A direct-drive motor in a vacuum robot keeps its winding in a sealed room filled with cooling air. This part is that room's outer wall and holds the stator. Datum: lower end face, z = 0.

- End rings, 180 mm across, close both ends, 66 mm apart. Each enters with a 150 mm spigot, 5 mm long, and needs a static seal.
- Six M6 tie screws pass on a 168 mm circle, the first at 30°.
- Stator: 150 mm diameter, from z = 14 to 39. Windings, 144 mm across, extend 7.5 mm beyond each end.
- Electrical terminal at 0°, z = 50: seat 87 mm from the axis, 16 mm spigot with a 2 mm O-ring, M4 screws 16.5 mm to each side.
- Air fittings, M5: at 0°, z = 7.5, and at 180°, z = 50.
- Peak torque 25 N m; heat must leave through the wall.
- 400 a year.

The stator heats this wall, so I choose aluminium, turned from tube. The 150 mm bore takes both spigots and the stator. A rib 2.5 mm high and 4 mm wide stops the stator at z = 14. The stator is bonded: 25 N m at 75 mm radius over 11,800 mm² is only 0.03 MPa of shear.

The 15 mm wall has to hold seals and tie screws side by side. Each mouth has an O-ring seat 3.8 mm wide and 2.3 mm deep. The 7 mm tie holes leave 1.7 mm between themselves and that seat, and 2.5 mm outside.

Two flats, 87 mm from the axis, give terminal and fittings a level face. The terminal's opening has a 21.2 mm seal seat, 1.5 mm deep, and two blind M4 threads that do not break into the room.

One air port lies below the stator and the other above it on the far side, so air must pass the winding to leave.

The part in CadQuery (millimetres):

```python
"""Motor housing. The stator's room stays at air pressure; the end rings and a thin steel can in the motor's air gap part it from the vacuum."""

import math
import cadquery as cq

LEAD_IN = 0.5
PITCH = {3: 0.5, 4: 0.7, 5: 0.8, 6: 1, 8: 1.25}
TAP_DRILL = {3: 2.5, 4: 3.3, 5: 4.2, 6: 5}
DRILL_POINT = 140
SEAL_DEEP = 2.3
SEAL_WIDE = 3.8


def polar(r, angle, at=(0, 0)):
    return at[0] + r * math.cos(math.radians(angle)), at[1] + r * math.sin(math.radians(angle))


def bolt_circle(d, count, start=0, at=(0, 0)):
    return [polar(d / 2, start + 360 * k / count, at) for k in range(count)]


def wall(angle, r):
    """Workplane (across, z) on an upright face that looks toward the angle, r from the axis."""
    return cq.Workplane(cq.Plane(origin=(*polar(r, angle), 0), xDir=(*polar(1, angle + 90), 0), normal=(*polar(1, angle), 0)))


def seal_mouth(d, z, way):
    """Corners of a bore's mouth in the face z (way 1: it looks up) with its O-ring seat, from the bore outward."""
    floor = z - way * SEAL_DEEP
    return [(d / 2, floor, LEAD_IN), (d / 2 + SEAL_WIDE, floor), (d / 2 + SEAL_WIDE, z)]


STACK_D = 180
STATOR_D = 150
HOUSING_H = 66
STATOR_Z = 14
TIE_SCREWS = bolt_circle(168, 6, 30)
TIE_HOLE = 7
PORT_X = 87
PORT_Z = 50
PORT_D = 16
PORT_SEAT = (21.2, 1.5)
PORT_SCREW = 16.5
AIR_PORT_AT = (0, 7.5), (180, 50)  # angle, height: cooling air passes the windings from one to the other


def chamfered(profile):
    """The corners (r, z) of a turned section; a third number chamfers that corner."""
    points = []
    for before, corner, after in zip(profile[-1:] + profile[:-1], profile, profile[1:] + profile[:1]):
        if len(corner) == 2:
            points.append(corner)
            continue
        for other in (before, after):
            share = corner[2] / math.dist(corner[:2], other[:2])
            points.append(tuple(c + (o - c) * share for c, o in zip(corner[:2], other[:2])))
    return points


def turned(points):
    return cq.Workplane("XZ").polyline(points).close().revolve(360, (0, 0, 0), (0, 1, 0))


def drill_point(d):
    return d / 2 / math.tan(math.radians(DRILL_POINT / 2))


def tapped_hole(size, depth):
    """The room of a threaded blind hole, down -z from the origin."""
    core, drilled = TAP_DRILL[size], depth + 1.6 * PITCH[size]
    return turned([(0, 0), (size / 2, 0), (size / 2, -depth), (core / 2, -depth), (core / 2, -drilled), (0, -drilled - drill_point(core))]).val()


def port(body, angle, r, z, depth):
    """A sealed opening and two M4 threads in a flat, for a terminal."""
    thread = tapped_hole(4, 8.5)
    threads = (
        wall(angle, r)
        .pushPoints([(PORT_SCREW, z), (-PORT_SCREW, z)])
        .eachpoint(lambda place: thread.moved(place), useLocalCoordinates=True)
    )
    return body.copyWorkplane(wall(angle, r)).pushPoints([(0, z)]).cboreHole(PORT_D, *PORT_SEAT, depth).cut(threads)


STATOR_RIM = STATOR_D / 2 - 2.5
MOTOR_HOUSING = [*seal_mouth(STATOR_D, 0, -1), (STACK_D / 2, 0, LEAD_IN), (STACK_D / 2, HOUSING_H, LEAD_IN), *seal_mouth(STATOR_D, HOUSING_H, 1)[::-1],
                 (STATOR_D / 2, STATOR_Z), (STATOR_RIM, STATOR_Z), (STATOR_RIM, STATOR_Z - 4), (STATOR_D / 2, STATOR_Z - 4)]

housing = turned(chamfered(MOTOR_HOUSING)).intersect(cq.Workplane("XY").box(2 * PORT_X, 2 * STACK_D, 2 * STACK_D))
housing = port(housing, 0, PORT_X, PORT_Z, PORT_X - STATOR_D / 2 + 2)
for angle, z in AIR_PORT_AT:
    housing = (
        housing.copyWorkplane(wall(angle, PORT_X))
        .pushPoints([(0, z)])
        .cboreHole(TAP_DRILL[5], 5, 6, PORT_X - STATOR_D / 2 + 1)
    )
housing = housing.copyWorkplane(cq.Workplane("XY", origin=(0, 0, HOUSING_H))).pushPoints(TIE_SCREWS).hole(TIE_HOLE)

result = housing
```
